This tube stands on the frame of an indoor exercise bike and guides the sliding saddle post. Datum: the centre of its open top. Its axis leans 18° back from upright.

- Foot: on the main tube, a flat oval 82.6 mm high and 41.3 mm thick with fully round edges. The axes cross 434 mm down, at 65°.
- Front: a horizontal brace, 69.9 mm high, whose axis crosses this one 246 mm down.
- Inside: a flat oval post, 60.3 mm fore and aft by 31.8 mm, in a plastic sleeve with 2.5 mm walls. The sleeve has a rim on top and a 5.2 mm peg on each side, 14 mm down.
- Lock: an M16 barrel enters from the front, square to the axis, 42 mm down. It screws into a threaded boss, 31.8 mm across, that is welded to the tube's front edge.
- Load: 1,120 N downward, 264 mm behind the datum, repeated at every pedal stroke.
- Dry rooms. 40,000 a year.

With 2.5 mm walls, the post's sleeve would need a bore of about 66 x 37.5 mm. A stock flat oval of 69.9 x 41.3 mm with a 1.9 mm wall gives that, but is too weak beside the brace. This tube has the same outside and a 2.8 mm wall, which leaves a bore of 64.3 x 35.7 mm. It is mild steel S235, which welds easily.

Bending is worst just above the brace, about 209 mm down, where the load's lever has grown to 0.33 m. There 370 N m over the 5,300 mm³ section modulus of a 1.9 mm wall would make 70 N/mm², well under the yield of 235. But the load returns at every pedal stroke, and beside the brace's weld the tube bears a lasting swing of only about 52 N/mm². The thinner wall would be a third over that, and could crack there after some 2 million strokes, about 190 hours at 90 crank turns a minute. The 2.8 mm wall gives 7,500 mm³ and 49 N/mm².

The extra wall lies inside, so the parts in the bore must follow. The sleeve's designer is asked for walls of 1.6 mm at the top. The sleeve's bore and the hollows that let its pegs spring in widen downward, and would leave only 0.8 and 0.3 mm at its lower end, so both must be made nearly straight. The designer of the plastic foot that guides the post's lower end in the tube is asked to make it 1.8 mm smaller each way. The handlebar's post runs in a tube with the same sleeve and foot, so that tube's designer is asked for the same 2.8 mm wall.

The foot is sawn parallel to the main tube and coped with a 41.3 mm mouth, so it fits closely over that tube's round upper edge for welding. The top is cut square, as a seat for the sleeve's rim.

The front hole is 17 mm, in the front wall only, and clears the M16 barrel. One 5.5 mm drill passes through both sides for the pegs, so they line up. The tube is powder coated after welding.

The part in CadQuery (millimetres):

```python
"""Seat tube."""

import cadquery as cq


def aim(angle, x, z):
    """A place in the bike's middle plane whose z axis rises at this angle from the front."""
    return cq.Location((x, 0, z), (0, 90 - angle, 0))


INCH = 25.4
WALL = 2.8  # for the load of every pedal stroke, beside the brace's weld
BIG = (3.25 * INCH, 1.625 * INCH)
MAST = (2.75 * INCH, 1.625 * INCH)
ROUND = BIG[1] / 2  # half the frame's thickness, and the radius of its edges
BIG_FLAT = BIG[0] / 2 - ROUND
LIP = 8  # a fishmouth ends this far short of the mating tube's arc centre
CRANK_X, CRANK_Z = 331, 307
RISE, LEAN = 43, 108
MAIN, SEAT = aim(RISE, CRANK_X, CRANK_Z), aim(LEAN, 134, 661)
SEAT_LOCK, PEG = -42, -14  # below the mouth of the seat tube

# a flat oval tube, hanging from its mouth
tube = (
    cq.Workplane("XY")
    .slot2D(*MAST)
    .slot2D(MAST[0] - 2 * WALL, MAST[1] - 2 * WALL)
    .extrude(-450)
)

# the lower end is sawn parallel to the main tube, then fishmouthed over its edge
main_tube = cq.Plane(SEAT.inverse * MAIN)
saw = (
    cq.Workplane(main_tube)
    .center(-BIG_FLAT - LIP + 100, 0)
    .rect(200, 100)
    .extrude(300, both=True)
)
fishmouth = (
    cq.Workplane(main_tube)
    .workplane(offset=-130)
    .center(-BIG_FLAT, 0)
    .circle(ROUND)
    .extrude(126)
)

# the lock's hole in the front edge, and the peg's hole across both sides
lock_hole = (
    cq.Workplane("YZ", origin=(MAST[0] / 2 - 8, 0, SEAT_LOCK))
    .circle(17 / 2)
    .extrude(9)
)
peg_hole = (
    cq.Workplane("XZ", origin=(0, 0, PEG))
    .circle(5.5 / 2)
    .extrude(MAST[1], both=True)
)

result = tube.cut(saw).cut(fishmouth).cut(lock_hole).cut(peg_hole)
```
